Background: two flat links, one on each side, bend the outer joint of a prosthetic finger. Each link swings on one of these pins, which stands out of the end of a steel post.

- Post: 10 mm long, 3.6 mm across, with a 2.2 mm bore right through. A pin enters from each end and must stay in without further parts.
- Link: hard stainless steel, 1 mm thick, with a 2.7 mm eye. It must turn freely and not slide off.
- Room: a cover lies 1.85 mm beyond the post's end face.
- Load: up to 385 N from the link, square to the pin, when the finger is pushed back on its stop.
- Slow swinging, little grease, some moisture.
- 2,000 a year.

The link is hard stainless, and stainless on stainless tends to gall, so the pin is phosphor bronze. It is turned shank first from bar and parted at the top of its head, in one chucking.

It has three steps. The shank is 2.22 mm across for a press fit in the post, and 3.6 mm long, so two pins leave 2.8 mm between them. The journal is 2.65 mm across and 1.1 mm long, which gives the link 0.05 mm in its eye and 0.1 mm endways. The shoulder between them stops the pin at the right depth. The head, 3.6 mm across and 0.5 mm thick, keeps the link on and ends 0.25 mm short of the cover.

The load acts 0.55 mm from the post's face. On the 2.2 mm shank that bends with 385 × 0.55 / 1.05 = 200 MPa, which hard-drawn bronze stands. A 0.15 mm chamfer starts the shank.

The model, in build123d:

```python
"""Link pin."""

from build123d import *

PRESS = 0.02  # interference of a turned piece in a reamed hole
PLAY = 0.05  # running clearance, taken off the journal
LINK_HOLE_D = 2.7
PIN_SHANK_D = 2.2
PIN_SHANK_L = 3.6
PIN_HEAD_D = 3.6
PIN_JOURNAL_L, PIN_HEAD_T, PIN_LEAD_IN = 1.1, 0.5, 0.15


def turned(profile, axis=Axis.Z):
    """A solid of revolution from (radius, height) points."""
    return Solid.revolve(Face(Wire.make_polygon([(r, 0, h) if axis == Axis.Z else (h, 0, r) for r, h in profile])), 360, axis)


def pin_profile(shank_d, shank_l, eye_d, head_d):
    shank, journal, top = (shank_d + PRESS) / 2, (eye_d - PLAY) / 2, PIN_JOURNAL_L + PIN_HEAD_T
    return [(0, -shank_l), (shank - PIN_LEAD_IN, -shank_l), (shank, PIN_LEAD_IN - shank_l), (shank, 0), (journal, 0), (journal, PIN_JOURNAL_L), (head_d / 2, PIN_JOURNAL_L), (head_d / 2, top), (0, top)]


LINK_PIN = pin_profile(PIN_SHANK_D, PIN_SHANK_L, LINK_HOLE_D, PIN_HEAD_D)

with BuildPart() as pin:
    add(turned(LINK_PIN))

result = pin.part
```
